- Moving handle of a plier-type hand riveter: it pulls a sleeve along the nose's axis. 100,000 a year.
- Datum: x = 0 on that axis, y = 0 at pivot level, z = 0 on the middle plane; handles nearly shut.
- Pivot: 7.85 mm pin at (14, 0).
- Sleeve: two side notches with flats 10.7 mm apart and 0.5 mm root radii, faces at y = -6.15 and 11.65, the second sloping away toward +y at 30° beyond 3.5 mm either side of the axis; 16 mm across behind them. It is pulled toward +y and pushed back 6.2 mm.
- Swing: 3° further shut, 27.6° open.
- Room in the head: 16.6 mm wide. A rib 10.2 mm wide stands at x = 6 to 17, up to y = -4. A spring coil, 13 mm across, sits at (24.3, -10.4); its leg pushes up at (62, 20).
- Tail: takes a push-on soft grip from x = 143 to 240, and a rubber stop with a 4.4 mm peg at x = 146.
- Load: 4.5 kN at the sleeve, at times 6.5 kN; hand up to 560 N at x = 200.

The sleeve's 4.5 kN acts 14 mm from the pin, which makes 63 N m; the 6.5 kN makes 91 N m. Two cheeks of 2.5 mm, 19 mm deep at the pin hole, see about 270 MPa there, and 390 MPa at 6.5 kN. The neck behind the fork is a notch, and I estimate 625 MPa for it, thus 900 MPa at 6.5 kN, to be tested. Soft C45 would yield at that, so the lever is hardened, and tempered to no less than 42 HRC, where C45 yields above 1,000 MPa.

At this volume a channel blanked and pressed from one sheet is cheapest. It is 16 mm wide, so it fits the head and straddles the rib, and its bends have a 3.75 mm inside radius.

Each cheek ends in a crown of 14 mm radius, which pulls, and a heel of 6 mm, which pushes back, with 0.15 mm of play at each. The large crown keeps contact pressure near 1,700 MPa, and 2,000 MPa at 6.5 kN. A 0.4 mm bevel on the inner edges clears the roots of the notches.

The lower edge rises over the spring's coil. The tail narrows by 0.55° a side, to give the grip's core draft, and a barb on each edge holds the grip. A 4 mm hole squeezes the peg.

The part in FreeCAD (millimetres):

```python
"""Lever."""

from math import cos, radians, sin, tan
import FreeCAD as App
import Part
from FreeCAD import Vector

PIVOT, PIVOT_HOLE = (14, 0), 8
SHEET, LEVER_HALF, LEVER_BEND = 2.5, 8, 3.75
BACK_ROOT, BACK_ANGLE, LEVER_END = (128, 16), 9.5, 234
LEVER_BACK = [(-10, 17.3, 0), (38, 17.3, 20), (62, 24.5, 50), (92, 17.2, 90), (*BACK_ROOT, 60)]
EDGE_ROOT, EDGE_TIP = (140, 4.7), (LEVER_END, 27.5)
FORK_AT, FORK_R, HEEL_AT, HEEL_R = (0, -2.5), 14, (0.5, 0), 6  # the fork's crown lifts the sleeve, its heel pushes it back; both run in grease
CROWN_SWEEP, FORK_EDGE, FORK_NECK, HEEL_NECK = (-5, 30), (1, 0.8), (2.2, 4), (3.8, 2)  # degrees; then run and radius of the corners beside the arcs
FORK_BEVEL = 0.4  # coined on the fork's inner edges, to clear the roots of the sleeve's notches
WEB_FRONT = 20.5
CHEEK_OUTLINE = [(WEB_FRONT, 14, 3), (WEB_FRONT, 45, 0), (LEVER_END, 45, 0), (*EDGE_TIP, 0), (*EDGE_ROOT, 80), (108, 1, 120), (67, 6.8, 25),
                 (38, -1.7, 15), (22.5, -2.3, 8), (17, -7.4, 7), (8.5, -9.3, 4)]  # it clears the spring's coil and rounds the pivot
PEG_X = 146
PEG_D = 4
CORE_DRAFT = 0.55
BARB = 0.8
BARB_LENGTH = 5
LEVER_BARB_X = 200
CASE_HEAD_D = 16


def outline(z, corners, inset=0):
    """The face at height z with corners (x, y, radius); one that runs clockwise can be inset."""
    points = [Vector(x, y, z) for x, y, _ in corners]
    edges = []
    first = last = None
    for i, (point, (_, _, radius)) in enumerate(zip(points, corners)):
        back = (points[i - 1] - point).normalize()
        ahead = (points[(i + 1) % len(points)] - point).normalize()
        middle = (back + ahead).normalize()
        half = back.getAngle(ahead) / 2
        shift = inset if back.cross(ahead).z > 0 else -inset  # hollow corners move the other way
        corner = point + middle * (shift / sin(half))
        if radius:
            radius -= shift
        run = radius / tan(half)
        start = corner + back * run
        if i:
            edges.append(Part.LineSegment(last, start).toShape())
        else:
            first = start
        last = start
        if radius:
            top = corner + middle * (radius / sin(half) - radius)
            last = corner + ahead * run
            edges.append(Part.Arc(start, top, last).toShape())
    edges.append(Part.LineSegment(last, first).toShape())
    return Part.Face(Part.Wire(edges))


def mirrored(corners):
    """The corners of one side, and those of the other."""
    return corners + [(x, -y, r) for x, y, r in reversed(corners)]


def between(a, b, x):
    """The height at x of the line through a and b."""
    return a[1] + (x - a[0]) * (b[1] - a[1]) / (b[0] - a[0])


def barb(x, y):
    """Corners of a saw tooth under the edge at (x, y): square toward the head, a ramp toward the tail."""
    return [(x, y + 2, 0), (x, y - BARB, 0), (x + BARB_LENGTH, y + 2 * BARB, 0)]


def back_y(x):
    """The back of the lever's tail."""
    return BACK_ROOT[1] + (x - BACK_ROOT[0]) * tan(radians(BACK_ANGLE))


def edge_y(x):
    """The open edge of the lever's tail."""
    return between(EDGE_ROOT, EDGE_TIP, x)


def half_width(x):
    """The lever's tail narrows, so that the core of its grip has draft."""
    return LEVER_HALF - (x - BACK_ROOT[0]) * tan(radians(CORE_DRAFT))


def on_back(x):
    """The point on the lever's back at x, and the normal there."""
    angle = radians(BACK_ANGLE)
    return Vector(x, back_y(x), 0), Vector(-sin(angle), cos(angle), 0)


def across(corners, inset=0):
    """The outline as a solid that ends just outside the lever's cheeks."""
    return outline(-LEVER_HALF - 1, corners, inset).extrude(Vector(0, 0, 2 * (LEVER_HALF + 1)))


def make_channel(inset):
    """The lever's form as a solid, longer and deeper than the lever: inset 0 is its outside, SHEET its inside."""
    front, end = LEVER_BACK[0][0], LEVER_END + 10
    side = [*LEVER_BACK, (end, back_y(end), 0), (end, -20, 0), (front, -20, 0)]
    top = mirrored([(front, LEVER_HALF - inset, 0), (BACK_ROOT[0], LEVER_HALF - inset, 1000), (end, half_width(end) - inset, 0)])
    plan = outline(-50, top).extrude(Vector(0, 0, 100)).rotated(Vector(0, 0, 0), Vector(1, 0, 0), 90)
    channel = across(side, inset).common(plan)
    bends = [
        e for e in channel.Edges
        if e.CenterOfMass.y > 0 and abs(e.tangentAt((e.FirstParameter + e.LastParameter) / 2).x) > 0.5
    ]
    return channel.makeFillet(LEVER_BEND + SHEET - inset, bends)


def crown(place, turn, radius, first, last):
    """Corners of an arc about place that bears on a level face all through the lever's swing, with the corners before and after it."""
    start, end = CROWN_SWEEP
    spots = [(start, -first[0], first[1]), (start, radius * tan(radians(end - start) / 2), radius), (end, *last)]
    corners = []
    for angle, run, r in spots:
        a = radians(turn - angle)
        corners.append((place[0] + run * cos(a) - radius * sin(a), place[1] + run * sin(a) + radius * cos(a), r))
    return corners


def make_bevels(cheek):
    """What is coined off the inner edges of the fork, as far as the sleeve reaches."""
    rim = LEVER_HALF - SHEET + FORK_BEVEL
    reach = 1.5 * FORK_BEVEL
    fork = outline(rim - reach, cheek, -reach).extrude(Vector(0, 0, 4 * reach))
    fork = fork.makeChamfer(2 * reach, [e for e in fork.Edges if e.BoundBox.ZMax < rim])
    bevels = Part.makeBox(CASE_HEAD_D, 2 * FORK_R, 2 * reach, Vector(-CASE_HEAD_D / 2, -FORK_R, rim - reach)).cut(fork)
    return bevels.fuse(bevels.mirror(Vector(0, 0, 0), Vector(0, 0, 1)))


fork = crown(HEEL_AT, 180, HEEL_R, HEEL_NECK, FORK_EDGE) + crown(FORK_AT, 0, FORK_R, FORK_EDGE, FORK_NECK)

# the cheeks, which end in the fork
cheeks = across(fork + CHEEK_OUTLINE).fuse(across(barb(LEVER_BARB_X, edge_y(LEVER_BARB_X))))

lever = make_channel(0).cut(make_channel(SHEET)).common(cheeks)
lever = lever.cut(make_bevels(fork + CHEEK_OUTLINE))
lever = lever.cut(Part.makeCylinder(PIVOT_HOLE / 2, 2 * (LEVER_HALF + 1), Vector(*PIVOT, -LEVER_HALF - 1)))
peg_at, peg_normal = on_back(PEG_X)
lever = lever.cut(Part.makeCylinder(PEG_D / 2, SHEET + 1, peg_at, peg_normal * -1))

result = lever.removeSplitter()
Part.show(result)
```
